This wheel drives one rubber track of a 480 g indoor robot. It bolts to a servo's disc horn: 25 mm across, 3 mm thick, four M3 threads on a 14 mm circle, and a 7 mm pilot standing 1 mm proud with an M3 pan head on top. The track's middle runs 10.5 mm outboard of the horn's face.

The track is 20 mm wide and its band 2 mm thick. Its inner teeth have 8 mm pitch and are 2.2 mm high, tapering from 11 x 2.8 mm at the root to 8 x 1.8 mm at the tip (across x along). Twelve pitches go round the wheel.

The servo stalls at 0.94 N m. The track pulls with 5.4 N, and a hard landing puts 14 N on the rim. Nothing may stand more than 13 mm outboard of the track's middle, and the track must come off sideways by hand. Twenty a year.

Twelve pitches of 8 mm make a 30.6 mm circle at the band's middle. Taking off the 2 mm band leaves a 28.6 mm drum. Twelve tapered pockets take the teeth, with 0.5 mm of play each way along the track and 0.3 mm across. A shallow groove joins them, so a tooth that misses its pocket is still guided.

Flanges only 1 mm high keep the band on, yet let it be stretched off by hand. They stand 0.3 mm clear of its edges.

The pockets and the dished inside suit powder printing in PA12, which needs no mould for twenty a year. A 3 mm web seats on the horn, so M3 x 6 screws fill its 3 mm thread. A 7.3 mm hole fits over the pilot and passes the centre screw's head. At stall each of the four screws carries 0.94 N m / (4 x 7 mm) = 34 N.

The part in FreeCAD (millimetres):

```python
"""Drive wheel. The track's middle is z = 0 and +z points outboard, so the horn's face is at z = -10.5."""

import FreeCAD as App
import Part
from FreeCAD import Vector

M3_CLEAR = 3.4
SPLINE_TOP = 41.5
SERVO_X = 6.5  # the servo's base from the robot's centre line
HORN_WEB = 1.5
HORN_PCD = 14
HORN_PILOT = 7
HORN_X = SERVO_X + SPLINE_TOP + HORN_WEB
TRACK_X = 60
TRACK_W = 20
BAND_T = 2
TOOTH_H, TOOTH_ROOT, TOOTH_TIP = 2.2, (11, 2.8), (8, 1.8)  # across and along
RIM_D, RIM_T, WHEEL_W = 30.6, 1.2, 23
DRUM_D, DISH_D, WHEEL_BORE = 28.6, 26, 21  # the band's middle lies on a circle of 12 pitches
WHEEL_TEETH, GROOVE_H, SIDE_PLAY, POCKET_PLAY, DRIVE_WEB = 12, 0.7, 0.3, 0.5, 3
ORIGIN, Z_AXIS = Vector(0, 0, 0), Vector(0, 0, 1)


def turned(profile):
    """A round piece along z from its half section, as (diameter, z)."""
    points = [Vector(d / 2, 0, z) for d, z in profile]
    face = Part.Face(Part.makePolygon(points + points[:1]))
    return face.revolve(ORIGIN, Z_AXIS, 360)


def both_ways(half):
    return [*half, *[(d, -z) for d, z in reversed(half)]]


def tooth(across=0, along=0):
    """A tooth of the track, tapered all round, that hangs from y = 0; with play, its pocket."""
    sections = []
    for (width, length), depth in ((TOOTH_ROOT, 0), (TOOTH_TIP, TOOTH_H + across)):
        x, z = length / 2 + along, width / 2 + across
        points = [Vector(-x, -depth, -z), Vector(x, -depth, -z), Vector(x, -depth, z), Vector(-x, -depth, z)]
        sections.append(Part.makePolygon(points + points[:1]))
    length, width = TOOTH_ROOT[1] + 2 * along, TOOTH_ROOT[0] + 2 * across
    root = Part.makeBox(length, BAND_T / 4, width, Vector(-length / 2, 0, -width / 2))
    return Part.makeLoft(sections, True).fuse(root)


def wheel_rim():
    """The wheel's drum. Two low flanges guide the band, and a tooth that misses its pocket is still between the walls of the groove."""
    face, edge, groove = WHEEL_W / 2, TRACK_W / 2 + SIDE_PLAY, TOOTH_ROOT[0] / 2 + SIDE_PLAY
    half = [(WHEEL_BORE, groove - 0.8), (DISH_D, groove + 2.2), (DISH_D, edge), (RIM_D - 2 * RIM_T, face), (RIM_D - 0.4, face), (RIM_D, face - 0.2), (RIM_D, edge + 0.4), (DRUM_D, edge),
            (DRUM_D, groove), (DRUM_D - 2 * GROOVE_H, groove - 0.4)]
    pocket = tooth(SIDE_PLAY, POCKET_PLAY)
    pocket = pocket.rotated(ORIGIN, Z_AXIS, -90).translated(Vector(DRUM_D / 2, 0, 0))
    pockets = [pocket.rotated(ORIGIN, Z_AXIS, i * 360 / WHEEL_TEETH) for i in range(WHEEL_TEETH)]
    return turned(both_ways(half)).cut(pockets)


web = Part.makeCylinder(DISH_D / 2 + 0.5, DRIVE_WEB, Vector(0, 0, HORN_X - TRACK_X))
wheel = wheel_rim().fuse(web).removeSplitter()

holes = [Part.makeCylinder((HORN_PILOT + 0.3) / 2, WHEEL_W, Vector(0, 0, -WHEEL_W / 2))]
screw_hole = Part.makeCylinder(M3_CLEAR / 2, WHEEL_W, Vector(HORN_PCD / 2, 0, -WHEEL_W / 2))
holes += [screw_hole.rotated(ORIGIN, Z_AXIS, i * 90) for i in range(4)]

result = wheel.cut(holes)
Part.show(result)
```
